- Holds a small servo motor upright in a wafer robot's turret and lets its belt be tightened. Each robot has two: 600 a year.
- Datum: motor axis; x toward the driven pulley, z 0 on top of the turret's floor.
- Motor: hangs below; 40 mm square flange, 5 mm thick; spigot Ø30 × 2.5 mm; four Ø4.5 mm holes on Ø46 mm at 45°.
- Floor: open between y −30 and 30 mm, with M4 threads at (0, ±34).
- Belt: pulls along x with 34 N m / 50 / 25.5 mm = 27 N at the peak, besides its tension. The motor must shift 2 mm either way.
- Room: a second motor's plate keeps to its own side of x −23.9 mm. Hose grommets of Ø11 mm stand at (−23.9, ±43). The driven pulley, Ø49.8 mm, turns about (43.1, 0) with its underside at z 5.5 mm. The motor's own pulley, Ø28 mm, reaches down to z 4.55 mm.
- Clean air, 15 to 35 °C.

The motor fits down through the opening, but its 40 mm flange can't rest on the edges, which are 60 mm apart. A plate 80 mm long bridges them and lies 10 mm on the floor at each end.

It is 42 mm wide. That holds the motor's four screws with 2.7 mm of metal outside their threads, and leaves 2.9 mm to the line shared with the second plate, or 0.9 mm with the motor shifted fully that way.

Two slots along x give the belt its 4 mm of travel. The motor's screws come from below into M4 threads in the plate, which is 5 mm thick, so nothing has to be held from above. The driven pulley turns 0.5 mm over the plate, which therefore can't be made thicker. A bore of Ø30.04 mm centres the motor, and clears the motor's pulley by 1 mm all round.

The corners have a 10 mm radius. A square corner would lie 4.2 mm from a grommet's centre, inside its 5.5 mm radius; the round one clears the grommet by 2.8 mm, or 1.5 mm with the motor shifted fully that way.

The plate is milled from 6061-T6 in two set-ups and anodised.

The part in CadQuery (millimetres):

```python
"""Reach motor plate."""

import cadquery as cq

FIT = 0.04
CLEAR = {2: 2.4, 2.5: 2.9, 3: 3.4, 4: 4.5, 5: 5.5, 6: 6.6, 8: 9}

REACH_MOTOR = dict(square=40, pcd=46, hole=4.5, spigot=30, step=2.5, flange=5, shaft=8, out=25, key=3, length=82, poles=4, sockets=((7, -1), (-7, -1)))

TENSION = 4
REACH_PLATE_W, REACH_PLATE_T, REACH_SLOTS = 80, 5, [(0, -34), (0, 34)]

thickness = REACH_PLATE_T
motor = REACH_MOTOR
m = 4

plate = (
    cq.Workplane("XY")
    .box(motor["square"] + 2, REACH_PLATE_W, thickness, centered=(True, True, False))
    .edges("|Z")
    .fillet(10)
    .faces(">Z")
    .workplane(origin=(0, 0, 0))
    .hole(motor["spigot"] + FIT)
    .faces(">Z")
    .workplane(origin=(0, 0, 0))
    .polarArray(motor["pcd"] / 2, 45, 360, 4)
    .hole(m)
    .faces(">Z")
    .workplane(origin=(0, 0, 0))
    .pushPoints(REACH_SLOTS)
    .slot2D(TENSION + CLEAR[4], CLEAR[4])
    .cutThruAll()
)

result = plate
```
